- Carries the drive for a robot's tool flange through the forearm, inside a tube that turns at its own speed.
- All positions are in mm from the apex of the mitre gears at the front, positive forward.
- Spur gear, bore 15, from −620 to −599.
- Bearings 15 × 24 × 5 at −599 to −594 and at −25 to −20, both seated in the tube. Between them the tube's bore is 20.
- Mitre gear, bore 15, from +17.7 to +36; it must be held both ways.
- End bearing 12 × 24 × 6 from +39 to +45.
- Both gears take keys 5 wide and 16 long.
- Walls at −627 and +49.
- Peak torque 19 N m; up to 3,000 rpm.
- 1,500 shafts a year.

Most of this shaft only spans the distance between two bearings, so I leave that length as 17 mm bright bar and turn just the ends. That gives 1.5 mm of clearance in the tube and a shoulder for each bearing where the 15 mm seats begin. A 12 mm journal at the tip takes the end bearing. The whole is 671 mm long.

At 19 N m the 17 mm length carries 20 MPa in shear and twists about 1° over 569 mm. Its first whirling speed, on stiff supports, is about 6,400 rpm, twice the running speed.

Four circlip grooves, 14.3 mm in diameter, hold the rear gear, the front bearing and both sides of the mitre gear. The keyways are 3 mm deep. The 12 mm core left there carries 56 MPa, modest for 42CrMo4. The ends are turned in a collet, and the keyways are milled on a long table.

The part in CadQuery (millimetres):

```python
"""Flange shaft, along z with its tip toward +z. The apex of the mitre gears lies at z = 875."""

import cadquery as cq

FOREARM_LENGTH = 1025
LEAD_IN = 0.6
CROSS_BACK = 150
TOOL_SHAFT_D = 15
CLIP_WIDTH, CLIP_GROOVE_D = 1 + 0.1, 14.3  # DIN 471
KEY_WIDTH, KEY_LENGTH, KEY_SUNK = 5, 16, 3  # DIN 6885 A
TIP_BEARING_D = 12  # 6901
TIP_BEARING = 39, 39 + 6  # beyond the apex: it carries the inner shaft's end
CLIP_LAND = 5
FLANGE_GEAR_BACK = 255
BEND_GEAR_BACK = 281
APEX = FOREARM_LENGTH - CROSS_BACK
MITRE_TOE_Z = 17.7
FLANGE_MITRE_BACK = 36
BEND_TUBE_FRONT = APEX - 20
COLLAR_D = 17

start = FLANGE_GEAR_BACK - CLIP_LAND
collar_end = BEND_TUBE_FRONT - 5
shoulder = APEX + TIP_BEARING[0]
tip = APEX + TIP_BEARING[1] + 1

shaft_r, collar_r, tip_r = TOOL_SHAFT_D / 2, COLLAR_D / 2, TIP_BEARING_D / 2
collar_edge = (collar_r - shaft_r) / 3
shoulder_edge = (shaft_r - tip_r) / 3

# Corners (radius, z), with each edge that stands out broken
result = (
    cq.Workplane("XZ")
    .polyline([
        (0, start),
        (shaft_r - LEAD_IN, start),
        (shaft_r, start + LEAD_IN),
        (shaft_r, BEND_GEAR_BACK),
        (collar_r - collar_edge, BEND_GEAR_BACK),
        (collar_r, BEND_GEAR_BACK + collar_edge),
        (collar_r, collar_end - collar_edge),
        (collar_r - collar_edge, collar_end),
        (shaft_r, collar_end),
        (shaft_r, shoulder - shoulder_edge),
        (shaft_r - shoulder_edge, shoulder),
        (tip_r, shoulder),
        (tip_r, tip - LEAD_IN),
        (tip_r - LEAD_IN, tip),
        (0, tip),
    ])
    .close()
    .revolve(360, (0, 0, 0), (0, 1, 0))
)

# Circlip grooves
for z in (
    FLANGE_GEAR_BACK - CLIP_WIDTH,
    BEND_TUBE_FRONT,
    APEX + MITRE_TOE_Z - CLIP_WIDTH,
    APEX + FLANGE_MITRE_BACK,
):
    groove = (
        cq.Workplane("XY", origin=(0, 0, z))
        .circle(TOOL_SHAFT_D / 2 + 2)
        .circle(CLIP_GROOVE_D / 2)
        .extrude(CLIP_WIDTH)
    )
    result = result.cut(groove)

# Keyways on the shaft's crown, toward +x
keyways = (
    cq.Workplane("YZ", origin=(TOOL_SHAFT_D / 2 - KEY_SUNK, 0, 0))
    .pushPoints([(0, FLANGE_GEAR_BACK + 11), (0, APEX + 27)])
    .slot2D(KEY_LENGTH, KEY_WIDTH, 90)
    .extrude(KEY_SUNK + 0.5)
)
result = result.cut(keyways)
```
